Four of these hang a submerged pump below the deck of a chiller tank, 8,000 a year in all. The deck's underside and the pump's top face are 176 mm apart and must stay parallel, because one shaft runs between them. The pieces stand at x ±22 and y ±29 mm from the shaft, where deck and pump have 4.5 mm holes. M4 screws come through both and reach 9 mm past the deck's underside and 7 mm past the pump's top. The motor's torque is 0.1 Nm. The lower part stands in water or glycol at -10 to 40 °C.

Parallel faces depend on four equal lengths, so each pillar is turned to 176 mm with square ends. Stainless 303 cuts freely, and after passivation it stands in water or glycol; nothing is welded to it.

The torque is shared at a radius of √(22² + 29²) = 36 mm, which puts 0.1 / 0.036 / 4 = 0.7 N sideways on each. An 8 mm bar with both ends held square moves 0.7 x 176³ / (12 x 193,000 x 201) = 0.008 mm, which the shaft won't notice.

Eight millimetres also leaves 2 mm of wall round an M4 thread. Both ends are tapped 12 mm deep in holes drilled 14.5 mm, more than either screw needs, so the pillar has no wrong way up.

CAD program (OpenSCAD, mm):

```openscad
// Pillar.

$fn = 96;
eps = 0.01;

SHEET = 1.5;
TANK_TOP = 268;
RIM_T = 4;
LID_T = 2;
GASKET_SET = 2;
LID = TANK_TOP + RIM_T + GASKET_SET;
LID_TOP = LID + LID_T;
HATCH_Z = LID_TOP + GASKET_SET;
PUMP_Z = 69;
CHAMBER = 8.5;
PLASTIC = 2.5;
PLENUM = 8;
PILLAR_D = 8;
PILLAR_TAP = 12;
CASING_Z = PUMP_Z + SHEET + CHAMBER;  // underside of the wall between the chambers
PLATE_Z = CASING_Z + PLASTIC + CHAMBER;
HEAD_Z = PLATE_Z + SHEET + PLENUM;
HEAD_TOP = HEAD_Z + PLASTIC;

// The room that a twist drill leaves, down from z = 0.
module drilled(d, depth) {
    rotate_extrude()
        polygon([
            [0, eps],
            [0, -depth - d / 2 / tan(59)],
            [d / 2, -depth],
            [d / 2, eps]
        ]);
}

PILLAR_L = HATCH_Z - HEAD_TOP;
PILLAR_DRILL = [3.3, PILLAR_TAP + 2.5];

module tapped() {
    drilled(PILLAR_DRILL[0], PILLAR_DRILL[1]);
    translate([0, 0, -PILLAR_TAP])
        cylinder(r = 2, h = PILLAR_TAP + eps);  // M4
}

module pillar() {
    difference() {
        cylinder(d = PILLAR_D, h = PILLAR_L);
        translate([0, 0, PILLAR_L]) tapped();
        rotate([180, 0, 0]) tapped();
    }
}

pillar();
```
